A wedge in a prosthetic knee takes up brake wear. This part pushes it in, draws it back and holds it where it is set.

Datum: the wedge's front face when new, measured along the part's axis. The wedge has a T-slot: a mouth 2.9 mm wide and 1.45 deep, then a pocket 5.6 wide and 1.6 long. The wedge is 3 mm thick at its front, and its flat top lies 0.5 mm above the part's axis. The stainless steel body round it is tapped M5 × 0.5 from 5 mm ahead of the datum to 4.8 behind; further ahead its bore is 6 mm, and further back 4.5 mm, to 7.55 behind the datum. From 0.5 mm ahead of the datum rearward, the thread is open below. A cover passes 7.5 mm ahead of the datum.

The wedge must move 4 mm rearward. Its slope of 7° turns the brake's 10 kN into a forward thrust of at most 1.2 kN. The fitter reaches it from the front with a flat screwdriver, about once a year. Sweat may reach it. Make 200 a year.

The part is turned in one piece from 17-4PH stainless bar, aged to H1025 and left unplated: a button, a neck, then the M5 × 0.5 thread. Blackened 42CrMo4 would be the plainer choice, but blackening does not keep sweat off, and the fine thread could rust fast between two yearly settings. The body's thread is stainless too, and the two can gall on each other, so a dry PTFE film is sprayed on the screw's thread before it goes in; grease could creep into the brake.

The button is 4.2 mm across and 1.4 long, so it has 0.2 mm of play in the wedge's pocket. The neck is 2.5 mm thick to pass the slot's mouth, and it is the weakest section: 1200 N / 4.9 mm² = 245 MPa in compression. The wedge bears on the button only up to 0.5 mm above the axis, so the thrust runs about 0.63 mm below it and adds 1200 N × 0.63 mm / 1.53 mm³ = 493 MPa of bending. The 738 MPa together call for a hardened steel; 17-4PH in that state yields at 1000 MPa.

The screw is 10 mm long. Its front end stands 7 mm ahead of the datum when new, just short of the cover. About 4.4 mm of full thread is then engaged, and 2 mm at the end of the travel, where the open stretch still holds the screw's upper side. With a 0.5 mm pitch the wedge's 4 mm take eight turns, and each turn changes the brake by only 0.06 mm. A slot 1 mm wide and 1.2 deep takes the screwdriver. A nylon patch along the thread keeps the screw from turning as the wearer walks.

The part in build123d (millimetres):

```python
"""Play screw. Its button pushes the wedge in and draws it back; it is turned with the knee bent, until the knee no longer nods.

17-4PH stainless, aged to H1025 and left unplated, since sweat may reach the thread.

z runs forward from the knee's axis; the brief's datum, the wedge's front face when new, lies at z = PLAY_X."""

from build123d import *

EDGE = 0.5
PLAY_X = 24
PLAY_D = 5
PLAY_END = 31
PLAY_SLOT = (1, 1.2)
PLAY_NECK_D, PLAY_NECK_L, PLAY_BUTTON_D, PLAY_BUTTON_L, PLAY_SLACK = 2.5, 1.85, 4.2, 1.4, 0.2
DOWN = (Align.CENTER, Align.CENTER, Align.MAX)


def outline(points):
    """A face through points; a third number rounds that corner."""
    with BuildSketch() as sketch:
        with BuildLine():
            Polyline([p[:2] for p in points], close=True)
        make_face()
        for x, y, radius in (p for p in points if len(p) == 3):
            fillet(sketch.vertices().sort_by_distance((x, y))[0], radius)
    return sketch.sketch


def turned(profile):
    """A solid of revolution about z through (radius, z) points."""
    with BuildPart() as part:
        revolve(Plane.XZ * outline(profile), Axis.Z)
    return part.part


PLAY_THREAD = PLAY_X + PLAY_SLACK
PLAY_NECK = PLAY_THREAD - PLAY_NECK_L
PLAY_TIP = PLAY_NECK - PLAY_BUTTON_L
PLAY_SCREW = [(0, PLAY_TIP), (PLAY_BUTTON_D / 2, PLAY_TIP), (PLAY_BUTTON_D / 2, PLAY_NECK), (PLAY_NECK_D / 2, PLAY_NECK), (PLAY_NECK_D / 2, PLAY_THREAD), (PLAY_BUTTON_D / 2, PLAY_THREAD),
              (PLAY_D / 2, PLAY_THREAD + (PLAY_D - PLAY_BUTTON_D) / 2), (PLAY_D / 2, PLAY_END - EDGE), (PLAY_D / 2 - EDGE, PLAY_END), (0, PLAY_END)]

with BuildPart() as play:
    add(turned(PLAY_SCREW))
    with Locations((0, 0, PLAY_END)):
        Box(PLAY_D, *PLAY_SLOT, align=DOWN, mode=Mode.SUBTRACT)

result = play.part
```
